- Needed: a part that keeps two ball bearings in the underside of a soldering robot's head and shields them from spatter.
- Datum: the underside of the aluminium bearing block, and the bearings' axis.
- The block's bore is 32 mm. The lower bearing's outer ring, 32 mm outside, starts 3 mm up the bore.
- The turning hub inside ends 0.5 mm up the bore, and carries a circlip 23.8 mm across. Neither may be touched.
- A 15 mm shaft passes through, turning and sliding.
- Below, the heads of two pins circle at a radius of 23 mm. On overrun they may come within an estimated 2.3 mm of the block.
- If the shaft binds in the hub, the lift can pull the bearings down with 120 N.
- Indoors, under flux fumes; 300 a year.

The retainer must press on the outer ring only, clear everything that turns, and stay within 2.3 mm below the block. It is milled from aluminium 6061 plate and anodised.

A 2 mm flange lies under the block. From it a spigot, 31.8 mm outside and 29 mm inside, rises 3 mm to the bearing. It meets only the outer ring, and the circlip turns freely inside it. At 120 N its end face carries 120 / 134 mm² = 0.9 N/mm².

The inside is cut down to a 1.5 mm floor, which leaves 1 mm under the hub's end. The floor closes in to a 16 mm hole, 0.5 mm clear of the shaft all round, so little spatter finds a way in.

Two countersunk M3 screws, 41 mm apart, hold it. Their heads are 1.86 mm deep and vanish in the flange, out of the pins' way. The flange is 50 x 38 mm with round ends, long only where the screws sit.

CAD program (OpenSCAD, mm):

```openscad
// Hub retainer. Its spigot holds the outer rings of the hub's bearings, and its floor covers the hub.
// z = 0 is the flange's underside, 2 mm below the underside of the bearing block

$fn = 96;

THREAD = 3;
CLEARANCE = 3.4;
BEARING_6804 = [20, 32, 7];
BOTTOM_Z = [2, 22];
R_BEARING_Z = [5, 12];
HUB_RETAINER = [50, 38];
HUB_RETAINER_MOUTH = 16;
HUB_RETAINER_HOLES = 41;

seat = BEARING_6804[1];
eps = 0.01;

module slot_overall(size) {
    hull()
        for (side = [-1, 1])
            translate([side * (size[0] - size[1]) / 2, 0])
                circle(d = size[1]);
}

// A screw hole up from z = 0, with its countersink on the underside.
module countersink(thread, clearance, depth) {
    translate([0, 0, -eps]) {
        cylinder(d = clearance, h = depth + 2 * eps);
        // The flank is at 45 degrees, so the radius grows by eps too
        cylinder(r1 = 1.12 * thread + eps, r2 = thread / 2, h = 0.62 * thread + eps);
    }
}

difference() {
    union() {
        linear_extrude(BOTTOM_Z[0])
            slot_overall(HUB_RETAINER);

        // Spigot
        translate([0, 0, BOTTOM_Z[0] - eps])
            cylinder(d = seat - 0.2, h = R_BEARING_Z[0] - BOTTOM_Z[0] + eps);
    }

    // Mouth, and the wider bore above it
    translate([0, 0, -eps])
        cylinder(d = HUB_RETAINER_MOUTH, h = BOTTOM_Z[0] + eps);
    translate([0, 0, BOTTOM_Z[0] - 0.5])
        cylinder(d = seat - 3, h = R_BEARING_Z[0] - BOTTOM_Z[0] + 0.5 + eps);

    for (side = [-1, 1])
        translate([side * HUB_RETAINER_HOLES / 2, 0, 0])
            countersink(THREAD, CLEARANCE, BOTTOM_Z[0]);
}
```
